Design the open container for a strip-wound nickel-iron ring, 131 mm bore, 145 mm outside, 16 mm high and 380 g, which loses its magnetic quality if anything squeezes it. A foam pad lies on each end of the ring, 2 mm thick when free and 1.4 mm when closed.

Taking the container's rim as datum, the lid's skirt reaches 2.6 mm down and is 8.5 mm wide on a mean diameter of 138 mm. Six barbs on the skirt's outside have their tips 1 mm below the rim, at a radius of 73.9 mm. Then 130 turns of 0.8 mm enamelled wire are wound tightly round container and lid together. Without the wire, the section may be 12.8 mm wide at most. Nothing that conducts may close a loop round it. Resin is later cured round the coil at 100 °C. Yearly need: 6,000.

The wire must press on the container and never on the ring, and no metal may close a loop round the ring's section. That calls for a stiff plastic trough. PA6 bears 100 °C and is injection moulded.

The trough is 8.8 mm wide at the rim and narrows with 0.5 degrees of draft, so the 7 mm ring keeps at least 0.7 mm of play on each side. Its depth of 21.4 mm is the ring, two squeezed pads and the lid's skirt: 16 + 2.8 + 2.6 mm.

Side walls are 1.6 mm and the floor 2 mm, which makes the section 12 mm wide. The lower outside corners are rounded to 1.2 mm so that they do not cut the enamel.

A groove runs all round the outer wall for the barbs, with 0.1 mm of play. It is 0.6 mm deep at a radius of 73.4 mm, so the wall stretches only 0.8% as it strips off the mould. Unfilled nylon bears that.

The model, in FreeCAD:

```python
"""Core case."""

from math import radians, tan
import FreeCAD as App
import Part
from FreeCAD import Vector

DRAFT = 0.5
CORE_D = 138
CORE_W = 7
CORE_H = 16
PAD_GAP = 1.4
CASE_PLAY, CASE_WALL, CASE_FLOOR, CASE_R, CASE_INNER_R = 0.9, 1.6, 2, 1.2, 0.4
LID_SKIRT = 2.6
LID_PLAY = 0.15
LID_LEAD = 0.5
BARB_DROP = 1
BARB_BACK = 20
CATCH = 0.5
CATCH_PLAY = 0.1
TROUGH_W, TROUGH_H = CORE_W + 2 * CASE_PLAY, CORE_H + 2 * PAD_GAP + LID_SKIRT
CASE_W = TROUGH_W + 2 * CASE_WALL
SKIRT_R = (CORE_D + TROUGH_W) / 2 - LID_PLAY


def section(points):
    """A face in the XZ plane from its (x, z) corners."""
    corners = [Vector(x, 0, z) for x, z in points]
    return Part.Face(Part.makePolygon(corners + corners[:1]))


def barb_section():
    """A barb on the lid's skirt: a lead-in and a steep back; z = 0 is the trough's rim."""
    rise = LID_PLAY + CATCH
    return section([
        (SKIRT_R, rise * tan(radians(BARB_BACK)) - BARB_DROP),
        (SKIRT_R, LID_LEAD - LID_SKIRT),
        (SKIRT_R + rise, -BARB_DROP),
    ])


def drafted_ring(width, height, radius):
    """A ring hanging from z = 0, narrower towards its rounded bottom."""
    top = width / 2
    bottom = top - height * tan(radians(DRAFT))
    ring = section([
        (CORE_D / 2 - top, 0),
        (CORE_D / 2 - bottom, -height),
        (CORE_D / 2 + bottom, -height),
        (CORE_D / 2 + top, 0),
    ]).revolve(Vector(0, 0, 0), Vector(0, 0, 1), 360)
    bottom_edges = [e for e in ring.Edges if e.BoundBox.ZMax < 0.01 - height]
    return ring.makeFillet(radius, bottom_edges)


case = drafted_ring(CASE_W, TROUGH_H + CASE_FLOOR, CASE_R)
case = case.cut(drafted_ring(TROUGH_W, TROUGH_H, CASE_INNER_R))

# the groove for the lid's barbs
groove = barb_section().makeOffset2D(CATCH_PLAY).revolve(Vector(0, 0, 0), Vector(0, 0, 1), 360)
case = case.cut(groove)

result = case
Part.show(result)
```
